The nose of a small two-wheel robot car rests on a loose steel ball, 12.7 mm across, that rolls in any direction. Please design what holds it, 10,000 a year.

Datum is the underside of the car's frame board, with z toward the floor, which is at z = 16.4. The board is 1.6 thick and has two 2.2 mm holes, 11.5 mm either side of the ball's centre.

In driving the ball carries about 0.6 N. When a pupil pushes the controller card in, it gets 37 N. The car crosses mat edges 2 mm high, so nothing but the ball may go beyond z = 14.4.

Floors are full of fluff and hair. A teacher must be able to take the ball out, clean it and put it back without tools, yet it must stay in when the car is lifted.

Something that a steel ball slides on and that springs open points to acetal, injection moulded in one piece.

The ball's centre lies at z = 10.05. It rides on four ribs, 1.2 wide, arranged as a cross and hollowed to its curve. They offer about 20 mm² seen from below, so 37 N makes under 2 MPa.

Four fingers rise from a collar that is closed up to z = 5 and pass the ball's middle by 3.6. They thin from 1.75 mm at the collar to 1.5 at the ball's middle; the collar's foot is 2 mm thick, so that the ears join it well. They end at 13.65, inside the limit. Their mouth is 11.6 mm, so each gives way by 0.55 as the ball snaps through. I estimate 15 N for that, to be tested. The cup has 0.15 play round the ball.

The ball must also come out by hand, and the board closes the back. Only 2.75 mm of it shows past the fingers, narrowing toward the floor, and a slit 4 mm wide at its middle is too narrow for a fingertip. So the slit that runs toward the ears is 8 mm wide there. Its edges lie √(8² − 4²) = 6.93 out from the centre and the ball's side 6.35, so the ball is 0.6 behind them, where finger and thumb can pinch it. Fingers 2 mm thick would put it twice as deep, and with narrow slits they would take about 30 N to snap. With a friction of 0.4 on the steel, 15 N needs a pinch of 15 / (2 × 0.4) = 19 N, which an adult has to spare. The snap test must include taking the ball out by hand.

The barbs would lock in a plain mould, so windows through the base let the core reach them. Two ears take M2 screws from above, with nuts sunk in from the floor side.

The model, in CadQuery:

```python
"""Caster housing."""

from math import acos, cos, radians, sin, sqrt, tan
import cadquery as cq

DRAFT = 0.5
BOARD_T = 1.6
WHEEL_D = 46
MOTOR_H = 10
AXLE_Z = WHEEL_D / 2
CHASSIS_TOP = AXLE_Z - MOTOR_H / 2
CHASSIS_Z = CHASSIS_TOP - BOARD_T
M2_CLEAR = 2.2
NUT_AF = 4
NUT_PLAY = 0.1
EAR_D, EAR_H, NUT_SEAT = 7, 3.4, 1.4
EAR_BLEND = 1.2
CASTER_HOLE_X = 11.5
BALL_D, BALL_PLAY = 12.7, 0.15
CASTER_WALL, CASTER_BASE = 2, 1.8
CASTER_FINGER = 1.5  # the wall thins to this at the ball's equator
CASTER_MOUTH_D, CASTER_REACH = 11.6, 3.6  # fingers past the ball's equator; it snaps in and out with about 15 N
CASTER_SLIT, CASTER_COLLAR, SHUT_OFF = 3, 5, 3  # the cup is a closed ring up to the collar's height
CASTER_GRIP = 7  # the slit toward the ears, 8 wide at the equator, where finger and thumb pinch the ball
CASTER_RIB_T, CASTER_RIB_R = 1.2, 4.6


def lean(height, angle=DRAFT):
    """What a drafted wall gives way over a height."""
    return height * tan(radians(angle))


def nut_trap():
    """The room of an M2 nut in an ear, and its screw's hole."""
    room = (
        cq.Workplane("XY")
        .workplane(offset=NUT_SEAT)
        .polygon(6, (NUT_AF + NUT_PLAY) / cos(radians(30)))
        .extrude(EAR_H - NUT_SEAT + EAR_BLEND)
    )
    return room.union(cq.Workplane("XY").circle(M2_CLEAR / 2).extrude(EAR_H))


BALL_Z = CHASSIS_Z - BALL_D / 2
CUP_R = BALL_D / 2 + BALL_PLAY
BARB_Z = BALL_Z + sqrt(CUP_R**2 - (CASTER_MOUTH_D / 2) ** 2)


def caster_slits(start, grip=CASTER_SLIT):
    """The cross between the four fingers, from the height start on; grip is the width of the slit toward the ears."""
    top = BALL_Z + CASTER_REACH

    def slit(plane, width):
        low, high = (width / 2 + lean(z, SHUT_OFF) for z in (start, top))
        return (
            cq.Workplane(plane)
            .polyline([(-low, start), (low, start), (high, top), (-high, top)])
            .close()
            .extrude(2 * CUP_R, both=True)
        )

    return slit("XZ", CASTER_SLIT).union(slit("YZ", grip))


outer, top = CUP_R + CASTER_WALL, BALL_Z + CASTER_REACH

windows = cq.Workplane(obj=cq.Solid.makeCone(CUP_R + lean(BALL_Z), CUP_R, BALL_Z)).cut(caster_slits(0))

between = cq.Workplane(
    obj=cq.Solid.makeCone(CUP_R + lean(BALL_Z), CUP_R + 2 * lean(BALL_Z), BALL_Z, pnt=cq.Vector(0, 0, CASTER_BASE))
).intersect(caster_slits(CASTER_BASE))

rib = (
    cq.Workplane("XY")
    .workplane(offset=CASTER_BASE)
    .rect(2 * CASTER_RIB_R, CASTER_RIB_T)
    .extrude(BALL_Z - CASTER_BASE, taper=DRAFT)
)
ball = cq.Workplane("XY").sphere(BALL_D / 2).rotate((0, 0, 0), (0, 0, 1), 45).translate((0, 0, BALL_Z))
ribs = rib.union(rib.rotate((0, 0, 0), (0, 0, 1), 90)).cut(ball)

barb_mid = acos(CASTER_MOUTH_D / 2 / CUP_R) / 2
housing = (
    cq.Workplane("XZ")
    .moveTo(CASTER_MOUTH_D / 2, BARB_Z)
    .lineTo(CASTER_MOUTH_D / 2 + 0.5, top)
    .lineTo(CUP_R + CASTER_FINGER - 0.4, top)
    .lineTo(CUP_R + CASTER_FINGER, BALL_Z)
    .lineTo(outer + lean(BALL_Z), 0)
    .lineTo(CUP_R + lean(BALL_Z), 0)
    .lineTo(CUP_R, BALL_Z)
    .threePointArc(
        (CUP_R * cos(barb_mid), BALL_Z + CUP_R * sin(barb_mid)),
        (CASTER_MOUTH_D / 2, BARB_Z),
    )
    .close()
    .revolve(360, (0, 0, 0), (0, 1, 0))
    .cut(caster_slits(CASTER_COLLAR, CASTER_GRIP))
    .union(cq.Workplane("XY").circle(outer - 0.5).extrude(CASTER_BASE))
    .union(cq.Workplane("XY").rect(2 * CASTER_HOLE_X, EAR_D - 1).extrude(CASTER_BASE))
)
for x in (-CASTER_HOLE_X, CASTER_HOLE_X):
    ear = cq.Workplane(obj=cq.Solid.makeCone(EAR_D / 2, EAR_D / 2 - lean(EAR_H, 1), EAR_H))
    housing = housing.union(ear.translate((x, 0, 0))).cut(nut_trap().translate((x, 0, 0)))
housing = housing.cut(windows)  # the mould reaches the barbs through these
housing = housing.cut(between)  # between the fingers the collar opens the other way
housing = housing.union(ribs)

result = housing
```
